The free end of a 25 mm ball screw turns at up to 3,000 rpm inside a hollow rod and must not whip or touch it. With the rod drawn in, 172 mm of screw stands beyond the nut. We need a small steady at its tip.

The screw's end is turned down to 11.96 mm for a length of 8 mm. A circlip groove leaves 4.15 mm between shoulder and clip. Around it is the rod's steel bore, 33.4 mm, which slides past by 160 mm at 250 mm/s but hardly turns. Air has to get past the steady in both directions. The load is light, a few newtons from the screw's weight. Some grease reaches the place, but nobody can service it. One goes in each of 360 cylinders a year.

Turning on one side and sliding on the other, with little grease, suits a plastic ring. Acetal slides well on steel, is light, and won't score the bore.

The ring is 33.2 mm outside and 4 mm thick, which leaves 0.2 mm of play in the rod and 0.15 mm under the circlip. Its bore of 12.08 mm gives 0.12 mm on the tip. It is free to turn on the tip or in the rod, so it needs no key. The play in the bore also limits how far the screw's end can wander: 0.16 mm to each side in all.

Such a close ring would act as a piston. Three 4 mm holes, on a 24 mm circle, have 38 mm² between them. The screw's shoulder, 23 mm across inside its 1 mm chamfer, covers a third of that when the ring lies on it, which leaves the air 25 mm² of passage. At 250 mm/s the rod's bore moves 0.22 l/s past the ring, so the air goes through at 9 m/s and loses well under 0.01 bar. The edges have 0.5 mm chamfers, so that it enters the rod easily. It is turned from bar and parted off, and the holes are drilled in a jig.

CAD program (build123d, mm):

```python
"""Tip guide. Steadies the screw's free end in the rod"""

import math
from build123d import *

FIT = 0.04  # running clearance: the screw's tip is this much under TIP_D, the guide's bore twice as much over it
LEAD = 0.5  # lead-in chamfer
GUIDE_D = 33.2
GUIDE_T = 4
TIP_D = 12
GUIDE_VENT_D, GUIDE_VENT_CIRCLE, GUIDE_VENTS = 4, 24, 3


def contour(corners):
    """Corners (diameter, z) or (diameter, z, chamfer) of a turned section, as points with the chamfers cut."""
    points = []
    for before, here, after in zip(corners[-1:] + corners, corners, corners[1:] + corners[:1]):
        for other in (before, after) if len(here) == 3 else (here,):
            step = here[2] / math.hypot((other[0] - here[0]) / 2, other[1] - here[1]) if other is not here else 0
            points.append((here[0] + (other[0] - here[0]) * step, here[1] + (other[1] - here[1]) * step))
    return points


def section(corners):
    """The half section of a turned piece, ready to revolve about z."""
    with BuildSketch(Plane.XZ) as sketch:
        Polygon(*[(d / 2, z) for d, z in contour(corners)], align=None)
    return sketch.sketch


def annulus(outside, bore, length, edge=0, z=0):
    chamfered = (edge,) if edge else ()
    return [(outside, z, *chamfered), (outside, z + length, *chamfered), (bore, z + length, *chamfered), (bore, z, *chamfered)]


GUIDE_SECTION = annulus(GUIDE_D, TIP_D + 2 * FIT, GUIDE_T, LEAD)

with BuildPart() as guide:
    revolve(section(GUIDE_SECTION))
    with PolarLocations(GUIDE_VENT_CIRCLE / 2, GUIDE_VENTS):
        Hole(GUIDE_VENT_D / 2)

result = guide.part
```
